- This spring closes the upper ends of two caliper legs over a pivot, which spreads their feet. It also keeps a grip stem midway between them.
- Heights are from the pivot axis, widths from the centre line.
- Legs: 4.8 mm thick, each with an outward-facing notch of 0.6 mm root radius. With the legs half open, the spring's ends bear at ±5.8 mm, 5.6 mm up. Each end moves 1.1 mm outward when the legs shut and 1.9 mm inward at full opening.
- Stem: 2.5 mm on the centre line up to 28.7 mm, then growing to 2.8 mm at 30.5 mm. The spring must slide on it without wedging.
- Force on each leg: at least 10 N at full opening, at most 60 N shut.
- Depth across the legs' plane: 20 mm at most.
- Life: 10,000 full strokes, among oil and chips.
- 3,000 a year.

A strip bent into a bow gives a long, soft spring in little room. It is 0.8 mm spring steel, laser-cut, curled over a mandrel and tempered to about 50 HRC.

The flat crown has a 2.6 mm hole for the stem and carries the most bending: 60 N × 22 mm = 1,320 N·mm at the limit. At 16 mm wide, the metal beside the hole sees about 920 MPa. At the ends' 6.7 mm it would see about 3,000 MPa. The strip narrows from the crown round the arcs, as the bending falls. Spreading the ends puts the underside in tension, so the hole is countersunk to 3.2 mm there. Its rim remains the place to watch in the life test.

Each arc is formed 14.2° further than it sits, so the spring still pushes at full opening. The ends are forked 5.1 mm wide and straddle the legs, so they can't slip sideways.

The part in FreeCAD (millimetres):

```python
"""Bow spring."""

import math

import FreeCAD as App
import Part
from FreeCAD import Vector

LEG_T = 4.8
BOW_T = 0.8
BOW_W, BOW_END_W, BOW_BLEND = 16, 6.7, 8
BOW_R, BOW_SWEEP, BOW_TAIL = 10.9, 150, 1.9
BOW_CENTRE = Vector(1.8, 16.3, 0)
BOW_HOLE = 2.6  # the crown rides up the stem as the legs open
BOW_SINK = 3.2  # a countersink eases the hole's rim on the underside, which is in tension
FORK_W, FORK_L = LEG_T + 0.3, 0.6
BOW_TOP = BOW_CENTRE.y + BOW_R + BOW_T


def on_bow(radius, angle):
    """The point at an angle from the crown, clockwise about the bow's centre."""
    a = math.radians(angle)
    return BOW_CENTRE + Vector(radius * math.sin(a), radius * math.cos(a), 0)


def band(sweep, width):
    """Half the bow, from the middle of the crown round to an angle."""
    outer, inner = BOW_R + BOW_T, BOW_R
    top, bottom = Vector(0, BOW_TOP, 0), Vector(0, BOW_TOP - BOW_T, 0)
    profile = Part.Wire([
        Part.LineSegment(top, on_bow(outer, 0)).toShape(),
        Part.Arc(on_bow(outer, 0), on_bow(outer, sweep / 2), on_bow(outer, sweep)).toShape(),
        Part.LineSegment(on_bow(outer, sweep), on_bow(inner, sweep)).toShape(),
        Part.Arc(on_bow(inner, sweep), on_bow(inner, sweep / 2), on_bow(inner, 0)).toShape(),
        Part.LineSegment(on_bow(inner, 0), bottom).toShape(),
        Part.LineSegment(bottom, top).toShape(),
    ])
    half = Part.Face(profile).extrude(Vector(0, 0, width))
    return half.translated(Vector(0, 0, -width / 2))


# the crown narrows towards the sides
points = [
    (0, BOW_W / 2),
    (BOW_CENTRE.x, BOW_W / 2),
    (BOW_CENTRE.x + BOW_R, BOW_END_W / 2),
    (BOW_TOP, BOW_END_W / 2),
    (BOW_TOP, -BOW_END_W / 2),
    (BOW_CENTRE.x + BOW_R, -BOW_END_W / 2),
    (BOW_CENTRE.x, -BOW_W / 2),
    (0, -BOW_W / 2),
]
polygon = Part.makePolygon([Vector(x, 0, z) for x, z in points + points[:1]])
outline = Part.Face(polygon).extrude(Vector(0, BOW_TOP, 0))
corners = [
    edge for edge in outline.Edges
    if all(abs(v.X - BOW_CENTRE.x) < 1e-6 for v in edge.Vertexes)
]
outline = outline.makeFillet(BOW_BLEND, corners)
crown = band(90, BOW_W).common(outline)

# straight tail with a fork at its tip
tail = Part.makeBox(
    BOW_TAIL + FORK_L, BOW_T, BOW_END_W,
    BOW_CENTRE + Vector(0, BOW_R, -BOW_END_W / 2),
)
fork = Part.makeBox(
    FORK_L, 2 * BOW_T, FORK_W,
    BOW_CENTRE + Vector(BOW_TAIL, BOW_R - BOW_T / 2, -FORK_W / 2),
)
tail = tail.cut(fork).rotated(BOW_CENTRE, Vector(0, 0, 1), -BOW_SWEEP)

half = crown.multiFuse([band(BOW_SWEEP, BOW_END_W), tail])
bow = half.fuse(half.mirror(Vector(0, 0, 0), Vector(1, 0, 0))).removeSplitter()

underside = Vector(0, BOW_TOP - BOW_T, 0)
hole = Part.makeCylinder(BOW_HOLE / 2, 2 * BOW_T, underside, Vector(0, 1, 0))
sink = Part.makeCone(
    BOW_SINK / 2, BOW_HOLE / 2, (BOW_SINK - BOW_HOLE) / 2, underside, Vector(0, 1, 0)
)
bow = bow.cut(hole).cut(sink)

result = bow
Part.show(result)
```
